Between the upper and lower runs of a chip conveyor's belt, four ties hold the two casing sides at their distance, which matters most under the long open infeed, where no hood joins them. Each spans the 581 mm between the upright legs of two track angles; with heights from the casing's underside, those legs reach from 105 down to 75 at the first tie and from 97 down to 67 at the last. The returning belt's rollers pass below at 32, and the upper run's lowest edges come down to 98. When the 300 kg conveyor hangs from a lengthwise beam by four slings, each leaning 45 degrees across it, one tie may be squeezed with 300 x 9.81 / 4 = 736 N; coolant and fine chips drip on it, and 800 are needed a year.

Squeezing sets the section here, as the tie is long and thin. A flat strip 30 x 3 with hinged ends would buckle at π² x 210,000 x 67.5 / 581² = 414 N, below the 736 N that a sling can cause. A second leg at right angles stiffens it in that weak direction.

I therefore use equal angle, 30 x 30 x 3 in S235. Its area is 171 mm², so 736 N gives only 4.3 MPa. It is rolled stock that needs one saw cut at each end and no holes, and it welds straight to the tracks.

The length of 581 fits between the tracks' upright legs. With its top at 88, the tie stays 10 below the upper run and 26 above the returning rollers. Its ends then overlap the legs by 13 at the head and 21 toward the tail, so all four ties can be the same and lie level although the tracks slope.

CAD program (CadQuery, mm):

```python
"""Cross tie."""

import cadquery as cq

PLATE = 3
SHEET = 2
WIDTH = 597
SIDE_Y = WIDTH / 2 - SHEET  # outer face of a side plate
INSIDE_Y = SIDE_Y - PLATE
ANGLE = 30
ANGLE_T = 3


def angle_section(plane):
    """Equal angle with its heel at the origin and its legs along -x and -y."""
    return (
        cq.Workplane(plane)
        .polyline(
            [
                (0, 0),
                (-ANGLE, 0),
                (-ANGLE, -ANGLE_T),
                (-ANGLE_T, -ANGLE_T),
                (-ANGLE_T, -ANGLE),
                (0, -ANGLE),
            ]
        )
        .close()
    )


tie = angle_section("XZ").extrude(INSIDE_Y - ANGLE_T, both=True)

result = tie
```
